Between a tilting flange and its main bearing, this part gives a rubber lip seal a 120 mm running surface and passes the clamping force to the bearing's inner ring. From the flange's rear face, the bearing (bore 110 mm) begins at 35 mm, the lip runs at about 18.5 mm, and a fixed ring with a 122 mm bore begins at 12 mm; the flange is 189 mm across and 12 mm thick, with a 110 mm seat behind it and ten M6 threads on a 162 mm circle. It turns at up to 100 rpm with coolant and fine chips outside, none of which may pass along the seat, and 60 are needed a year.

Grit under a lip cuts a groove in soft steel, so the running surface must be hard. I turn the part from 42CrMo4 tube, induction-harden the track and grind bore, track and bearing abutment.

The section is a disc with a sleeve. The sleeve is 120 mm outside and about 5 mm thick, and reaches the bearing at 35 mm. The disc is 11.5 mm thick and stops 0.5 mm short of the fixed ring, so a narrow labyrinth shields the seal.

Ten counterbores, 6.5 mm deep, open toward the bearing side. The heads stay below the labyrinth face, and 5 mm of metal remains under them.

An O-ring groove in the bore blocks the path along the seat. It lies under the disc, where the metal is thick, and not under the thin sleeve. A rim 1.9 mm thick laps the flange's edge. Zinc plating protects the outside, but track, bore and bearing abutment are masked from it: zinc is soft, and would spoil the running surface and the ground sizes.

The model, in CadQuery:

```python
"""Seal track. The flange's rear face lies at z = -32, and z runs from there toward the bearing, which begins at z = 3."""

import cadquery as cq

FIT = 0.02
PLAY = 0.1
MAIN_IN = 55
MAIN_FRONT = 3
SEAL_IN = 60
TILT_RING_THICK = 20
TRACK_R, TRACK_FRONT, LABYRINTH = 96.5, -41.5, 0.5
FLANGE_R = 94.5
FLANGE_BACK = -32
FLANGE_HOLES = (81, 10, 0)
TRACK_GROOVE = (MAIN_IN, 1, -29)
GROOVE_DEPTH = 2.4
GROOVE_WIDTH = 4
CLEAR = {3: 3.4, 4: 4.5, 5: 5.5, 6: 6.6, 8: 9}
SINK = {5: (10, 5.5), 6: (11, 6.5), 8: (14, 9)}
SEAL_TRACK = [(MAIN_IN + FIT, FLANGE_BACK, 1), (FLANGE_R + PLAY, FLANGE_BACK), (FLANGE_R + PLAY, TRACK_FRONT, 0.5), (TRACK_R, TRACK_FRONT, 0.5), (TRACK_R, -TILT_RING_THICK - LABYRINTH, 0.5),
              (SEAL_IN, -TILT_RING_THICK - LABYRINTH), (SEAL_IN, MAIN_FRONT, 1), (MAIN_IN + FIT, MAIN_FRONT, 0.5)]


def chamfered(profile):
    """A turned section's corners, with its chamfers worked in."""
    points = []
    for before, p, after in zip(profile[-1:] + profile[:-1], profile, profile[1:] + profile[:1]):
        here = cq.Vector(*p[:2])
        points += [here + (cq.Vector(*q[:2]) - here).normalized() * p[2] for q in (before, after)] if len(p) > 2 else [here]
    return [(p.x, p.y) for p in points]


def groove(r, way, front):
    """An O-ring groove's cutter."""
    inner, outer = sorted((r - way, r + way * GROOVE_DEPTH))
    return (
        cq.Workplane("XZ")
        .moveTo(inner, front)
        .rect(outer - inner, GROOVE_WIDTH, centered=False)
        .revolve(360, (0, 0, 0), (0, 1, 0))
    )


radius, count, start = FLANGE_HOLES

result = (
    cq.Workplane("XZ")
    .polyline(chamfered(SEAL_TRACK))
    .close()
    .revolve(360, (0, 0, 0), (0, 1, 0))
    .cut(groove(*TRACK_GROOVE))
    .copyWorkplane(cq.Workplane("XY", origin=(0, 0, -TILT_RING_THICK - LABYRINTH)))
    .polarArray(radius, start, 360, count)
    .cboreHole(CLEAR[6], *SINK[6])
)
```
